The rider of a site cart stands on a low step at its tail. Two square tubes carry the step and end open at the very back, where water gets in and shins get hurt. This part finishes that end.

- Tubes: 50 x 50 x 3 mm, outer corners rounded to 6 mm, centres 430 mm apart, both cut square in one plane. A cross tube between them has its rear face 10 mm ahead of that plane. The tubes' front ends, higher up at the step's hinge, stay open, and each tube is hollow from there down to the step.
- The tread plate's underside is level with the tubes' top faces, and its rear edge lies in the same plane as the tube ends.
- Nothing may hang below the tubes, since the castors need the room.
- Loads: knocks against walls and kicks; the rider's weight goes into the tubes.
- Wet floors and cement dust.
- 60 a year.

Two small caps would close the tubes but leave a recess 380 mm wide and 10 mm deep between them, under the edge of the tread. One strip across both tubes covers all three places from behind and is a single piece to position and weld. The recess stays open below, so it drains.

It measures 480 x 50 mm: 430 mm between centres plus one tube's width, and exactly the tubes' height, so nothing hangs below. The corners have the tubes' own 6 mm radius, so the outline runs flush with the tubes and no point stands out at shin height.

The material is 3 mm S235, the same thickness as the tube walls, which makes the weld even on both sides. It is laser cut and flat, with two drain holes.

The weld runs along the top, the bottom and the outer side of each tube. The inner sides face the 10 mm gap behind the cross tube, which is too narrow for a welding torch, so these two seams are closed with sealant from below after painting. The castors' plates under the tubes cover the last 20 mm of the gap at each seam, so the sealant goes in beside them, through a thin bent nozzle.

Water that enters at the tubes' open front ends runs down to the strip, and behind a plain one it would stay there. So the strip has an 8 mm hole at each tube, 215 mm to either side of its middle and 17 mm below it. The hole's lower edge lies 1 mm above the tube's floor, so at most 1 mm of water stays. Either face of the strip can go against the tubes, but the holes must be at the bottom.

The model, in build123d:

```python
"""Platform end."""

import math
from collections import namedtuple
from build123d import *

ARM_Y = 215
ARM = 50
DRAIN_D, DRAIN_DROP = 8, 17  # a drain for each tube, this far below the strip's middle
Z = Vector(0, 0, 1)
Around = namedtuple("Around", "x y r")  # the outline wraps round this circle


def cos(a):
    return math.cos(math.radians(a))


def tan(a):
    return math.tan(math.radians(a))


def outline(*nodes):
    """A face through corners (x, y), rounded corners (x, y, radius) and Around circles."""
    if sum(a[0] * b[1] - a[1] * b[0] for a, b in zip(nodes, nodes[1:] + nodes[:1])) < 0:
        nodes = nodes[::-1]
    wraps = [n.r if isinstance(n, Around) else 0 for n in nodes]
    lines = []
    for k, a in enumerate(nodes):
        j = (k + 1) % len(nodes)
        p, q = Vector(*a[:2]), Vector(*nodes[j][:2])
        way = (q - p).normalized().rotate(Axis.Z, math.degrees(math.asin((wraps[k] - wraps[j]) / (q - p).length)))
        lines.append([p + way.cross(Z) * wraps[k], q + way.cross(Z) * wraps[j], way])
    arcs = {}
    for k, node in enumerate(nodes):
        before, after, corner = lines[k - 1], lines[k], Vector(*node[:2])
        turn = math.degrees(math.atan2(before[2].cross(after[2]).Z, before[2].dot(after[2])))
        if wraps[k]:
            arcs[k] = corner + (before[1] - corner).rotate(Axis.Z, turn % 360 / 2)
        elif len(node) > 2 and node[2]:
            back = node[2] * tan(abs(turn) / 2)
            before[1], after[0] = corner - before[2] * back, corner + after[2] * back
            arcs[k] = corner + (after[2] - before[2]).normalized() * node[2] * (1 / cos(turn / 2) - 1)
    edges = []
    for k, (p, q, _) in enumerate(lines):
        edges += [Edge.make_three_point_arc(lines[k - 1][1], arcs[k], p)] if k in arcs else []
        edges += [Edge.make_line(p, q)] if (q - p).length > 1e-6 else []
    return Face(Wire(edges))


def rect(x0, x1, y0, y1, r=0):
    return outline((x0, y0, r), (x1, y0, r), (x1, y1, r), (x0, y1, r))


def centred(w, h, r=0, at=(0, 0)):
    return rect(at[0] - w / 2, at[0] + w / 2, at[1] - h / 2, at[1] + h / 2, r)


with BuildPart() as p:
    extrude(centred(2 * ARM_Y + ARM, ARM, 6), 3)
    with Locations((-ARM_Y, -DRAIN_DROP), (ARM_Y, -DRAIN_DROP)):  # -Y is down on the cart
        Cylinder(DRAIN_D / 2, 10, mode=Mode.SUBTRACT)

result = p.part
```
